Needed: the small gear on the motor shaft of a solar toy car, 50,000 a year.

All positions run from the motor's front face. The shaft is 1.0 mm across, smooth, and ends at 6.5 mm; a 3 mm bush stands 0.7 mm out round it. The driven gear has 44 teeth, module 0.5, 20°, profile shift -0.3, with 23.2 mm tip and 20.4 mm root diameter. Its teeth lie between 5.8 and 7.6 mm and float by 0.25 mm each way. After a hard knock they can move out to 8.15 to 9.95 mm, and the car should still drive.

The reduction is 5.5:1. A pupil sets the centres at 13.3 mm, within 0.15. The same pupil pushes this part on by hand and has no gauge for its depth. Stall torque is 0.1 mN m, rated speed 4,000 rpm, no lubricant.

A 5.5:1 reduction from 44 teeth leaves 8 here. So few teeth would be thin at the root, so the profile is shifted outward by 0.3. Below the base circle each flank is relieved by 0.1 mm for the long tips of the driven gear.

The bore is blind and 2.5 mm deep: the shaft stops on its floor, and the depth is right without a gauge. The 5 mm long pinion then spans 4.0 to 9.0 mm from the motor. That covers the gear in normal running and still holds a nominal 0.85 mm of its teeth after the knock.

It is moulded in acetal, which runs dry. The bore slides at 1.04 mm and grips at 0.95 over the last 1.2 mm, which limits the push. Round the grip, 0.87 mm of material remains under the tooth roots.

The model, in build123d:

```python
"""Pinion: z = 0 is the bore's open end, 4.0 mm from the motor's front face, and +z points away from the motor."""

from math import acos, cos, pi, radians, sin, tan
from build123d import *

LEAD_IN = 0.3
ACETAL_GRIP_L = 1.2  # the tight land is short, so that a hand can push the pinion on
GUIDE_PLAY, GUIDE_STEP = 0.04, 0.2  # the rest of the bore slides, and keeps the pinion square
MODULE, PRESSURE_ANGLE, ROOT_ROUND = 0.5, 20.0, 0.2
PROFILE_SHIFT = 0.3  # outward on the pinion, inward on the gear
PINION_TEETH, PINION_D, PINION_ROOT_D, PINION_L = 8, 5.3, 2.7, 5.0
PINION_RELIEF = 0.1  # of each flank below the base circle, for the gear's tips
PINION_DEPTH = PINION_L / 2  # the shaft stops on the floor of a blind bore
SHAFT_D = 1.0
PINION_BORE = SHAFT_D - 0.05  # on the land at the bore's floor; pushed on by hand


def polar(r, angle):
    return (r * cos(angle), r * sin(angle))


def toothed(teeth, tip_d, root_d, shift, relief=0.0):
    """The outline of an involute spur gear, with round roots and a tooth on +x."""
    alpha, pitch_r = radians(PRESSURE_ANGLE), MODULE * teeth / 2
    base_r, root_r, tip_r = pitch_r * cos(alpha), root_d / 2, tip_d / 2
    foot_r = root_r + ROOT_ROUND
    start_r = max(base_r, foot_r)

    def half_angle(r):
        a = acos(min(base_r / r, 1))
        return (pi / 2 + 2 * shift * tan(alpha)) / teeth + tan(alpha) - alpha - (tan(a) - a)

    radii = [start_r + (tip_r - start_r) * (k / 4) ** 1.5 for k in range(5)]
    foot, step = half_angle(start_r) - relief / foot_r, 2 * pi / teeth
    with BuildSketch(mode=Mode.PRIVATE) as outline:
        with BuildLine():
            for at in (k * step for k in range(teeth)):
                for side in (-1, 1):
                    Spline([polar(r, at + side * half_angle(r)) for r in radii])
                    if foot_r < start_r:
                        Line(polar(foot_r, at + side * foot), polar(start_r, at + side * half_angle(start_r)))
                ThreePointArc([polar(tip_r, at + side * half_angle(tip_r)) for side in (-1, 0, 1)])
                ThreePointArc(polar(foot_r, at + foot), polar(root_r, at + step / 2), polar(foot_r, at + step - foot))
        make_face()
    return outline.sketch


guide_r, grip_z = (SHAFT_D + GUIDE_PLAY) / 2, PINION_DEPTH - ACETAL_GRIP_L
with BuildPart() as pinion:
    with BuildSketch():
        add(toothed(PINION_TEETH, PINION_D, PINION_ROOT_D, PROFILE_SHIFT, PINION_RELIEF))
    extrude(amount=PINION_L)
    # The shaft slides in, and is gripped at the bore's floor
    with BuildSketch(Plane.XZ) as bore:
        Polygon((0, 0), (guide_r + LEAD_IN, 0), (guide_r, LEAD_IN), (guide_r, grip_z - GUIDE_STEP),
                (PINION_BORE / 2, grip_z), (PINION_BORE / 2, PINION_DEPTH), (0, PINION_DEPTH), align=None)
    revolve(bore.sketch, axis=Axis.Z, mode=Mode.SUBTRACT)

result = pinion.part
```
